Everything in a 21 kg ward robot stands on this plate. Datum: floor under the middle of the wheel axle; x backward, y right, z up (mm). The underside lies at z 63.
- M5: posts (±100, ±138.35); wheel-arm pivots (−82, ±144 and ±162); spring posts (56, ±153); casters (±144 and ±176, ±16), with a steel channel between them and the plate.
- M4 threads: skirt (±118, ±130), battery strap (80, ±106).
- M4 battery pins: (31 and 129, ±60).
- Three rangers look out level at 0 and ±18° from the front: back at radius 202, z 107.
- Four drop sensors look 45° down at ±33° from front and rear: back at radius 203, z 131.
- Each sensor has two M3 screws 37 apart.
- Room: shell inside radius 215 at the plate and 218 at the rangers; arms' outer walls from y ±177.3, which dip past the plate's edge when a wheel drops; tyres from y ±189.
- A door strip may knock a caster with an estimated 1,200 N.
- Dry, indoors. 2,000 a year.

The plate gathers loads from casters, arms and posts, and also has to hold seven sensors at set angles. One piece of 2.66 mm steel does both, laser-cut and bent, without dies. The channel below takes most of a caster's knock; the plate spreads it to the posts.

Its outline is a circle of radius 185, cut at y ±174 so that 3 mm stay free to the arms' outer walls and 15 mm to the tyres. The straight sides run on to x ±96, because the arm pivots need steel under their outer screws.

Each sensor sits on a 20 mm wide tongue bent up from the rim, so no brackets have to be made or aligned. The drop sensors' tongues have a second bend of 45°. M3 threads are tapped straight into the tongues, where 2.66 mm gives five turns.

Skirt and strap screws get self-clinching nuts. The whole plate is zinc-plated after bending.

CAD program (CadQuery, mm):

```python
"""Base plate."""

import math
import cadquery as cq


def pairs(*right):
    return [(side * u, z) for u, z in right for side in (-1, 1)]


OUTSIDE = 300
LEDGE_U = 130
LEDGE_D = 118
CLEAR = {3: 3.4, 4: 4.5, 5: 5.5}
CLINCH_HOLE, STANDOFF_HOLE = {3: 4.2, 4: 5.4, 5: 6.4}, {3: 4.2, 4: 7.1}  # self-clinching nuts and standoffs
RANGER_Z, RANGER_D, RANGER_ANGLES, RANGER_PITCH = 107, 202, (-18, 0, 18), 37  # rangers fan out; their cases, 13.5 deep, end 2 clear of the shell
DROP_D, DROP_KNEE, DROP_ARM, DROP_ANGLE, DROP_TILT = 194, 121, 12, 33, 45
THICK = 2.66
BASE_Z, BASE_R, BASE_SIDE, SENSOR_NECK, SENSOR_HEAD = 63, 185, 174, 10, (46, 16, 3)
FLOOR = BASE_Z + THICK
POST = 12.7
POST_X = 100
DECK_HALF = 132
POST_Y = DECK_HALF + POST / 2
POSTS = pairs((POST_X, -POST_Y), (POST_X, POST_Y))
SKIRT_SCREWS = pairs((LEDGE_D, -LEDGE_U), (LEDGE_D, LEDGE_U))
BATTERY = (90, 180, 120)
BATTERY_X = 80
STRAP_SCREW_Y = 106
CASTER_X = 160
CASTER_PITCH = 32
DRIVE_IN = 126
DRIVE_OUT = 180
ARM_MID = (DRIVE_IN + DRIVE_OUT) / 2
PIVOT_X = -82
PIVOT_HALF = 10
PIVOT_SCREW_PITCH = 18
SPRING_X = 56
FRONT, REAR = -90, 90

PIVOT_SCREWS = [(PIVOT_X, s * (ARM_MID + a * PIVOT_SCREW_PITCH / 2)) for s in (-1, 1) for a in (-1, 1)]
SPRING_POSTS = [(SPRING_X, s * ARM_MID) for s in (-1, 1)]
CASTER_HOLES = pairs((CASTER_PITCH / 2, -CASTER_PITCH / 2), (CASTER_PITCH / 2, CASTER_PITCH / 2))
CASTER_SCREWS = [(s * CASTER_X + x, y) for s in (-1, 1) for x, y in CASTER_HOLES]
STRAP_SCREWS = [(BATTERY_X, s * STRAP_SCREW_Y) for s in (-1, 1)]
BATTERY_PINS = [(BATTERY_X + x, y) for x, y in pairs((BATTERY[0] / 2 + 4, -60), (BATTERY[0] / 2 + 4, 60))]
RANGER_TURNS = [FRONT + a for a in RANGER_ANGLES]
DROP_TURNS = [end + s * way * DROP_ANGLE for s in (1, -1) for end, way in ((FRONT, 1), (REAR, -1))]
RANGER_SEAT = cq.Location((0, -RANGER_D, RANGER_Z), (1, 0, 0), 90)
DROP_BEND = (0, -DROP_D - THICK, DROP_KNEE)
DROP_SEAT = cq.Location(DROP_BEND, (1, 0, 0), DROP_TILT) * cq.Location((0, THICK, DROP_ARM), (1, 0, 0), 90)
SENSOR_EARS = pairs((RANGER_PITCH / 2, 0))


def sensor_tab(d, top, seat, neck):
    """A tongue of the base plate, bent up at depth d as far as top, and the head for a sensor at seat, on a neck of this length."""
    t, half = THICK, SENSOR_NECK
    y, z = 2 * t - d, BASE_Z + 2 * t  # centre of the bend
    k = math.sqrt(0.5)
    tongue = (
        cq.Workplane("YZ")
        .moveTo(10 - BASE_R, BASE_Z)
        .lineTo(y, BASE_Z)
        .threePointArc((y - 2 * t * k, z - 2 * t * k), (-d, z))
        .lineTo(-d, top)
        .lineTo(t - d, top)
        .lineTo(t - d, z)
        .threePointArc((y - t * k, z - t * k), (y, FLOOR))
        .lineTo(10 - BASE_R, FLOOR)
        .close()
        .extrude(half, both=True)
    )
    width, height, r = SENSOR_HEAD
    outline = (
        cq.Sketch()
        .rect(width, height)
        .vertices()
        .fillet(r)
        .reset()
        .push(SENSOR_EARS)
        .circle(3 / 2, mode="s")
    )
    head = cq.Workplane(cq.Plane(seat)).placeSketch(outline).extrude(-t)
    stem = cq.Workplane(cq.Plane(seat)).center(0, -neck / 2).rect(2 * half, neck).extrude(-t)
    return tongue.union(stem.union(head))


knee = (
    cq.Workplane("XY", origin=DROP_BEND)
    .moveTo(0, 1.5 * THICK)
    .rect(2 * SENSOR_NECK, THICK)
    .revolve(DROP_TILT, (0, 0, 0), (1, 0, 0))
)
drop_tab = sensor_tab(DROP_D, DROP_KNEE, DROP_SEAT, DROP_ARM).union(knee)
ranger_tab = sensor_tab(RANGER_D, RANGER_Z - DROP_ARM, RANGER_SEAT, DROP_ARM)

base = cq.Workplane("XY", origin=(0, 0, BASE_Z))
sides = base.rect(2 * OUTSIDE, 2 * BASE_SIDE).extrude(THICK)
middle = (
    cq.Workplane("XY", origin=(0, 0, BASE_Z))
    .rect(2 * (PIVOT_HALF + 4 - PIVOT_X), 2 * BASE_SIDE)
    .extrude(THICK)
    .edges("|Z")
    .fillet(5)
)
plate = (
    cq.Workplane("XY", origin=(0, 0, BASE_Z))
    .circle(BASE_R)
    .extrude(THICK)
    .intersect(sides)
    .union(middle)
)
for d, places in (
    (CLEAR[5], POSTS + PIVOT_SCREWS + SPRING_POSTS + CASTER_SCREWS),
    (CLINCH_HOLE[4], SKIRT_SCREWS + STRAP_SCREWS),
    (STANDOFF_HOLE[4], BATTERY_PINS),
):
    drills = cq.Workplane("XY", origin=(0, 0, BASE_Z - 1)).pushPoints(places).circle(d / 2).extrude(THICK + 2)
    plate = plate.cut(drills)

for tab, turns in ((ranger_tab, RANGER_TURNS), (drop_tab, DROP_TURNS)):
    for turn in turns:
        plate = plate.union(tab.rotate((0, 0, 0), (0, 0, 1), turn))

result = plate
```
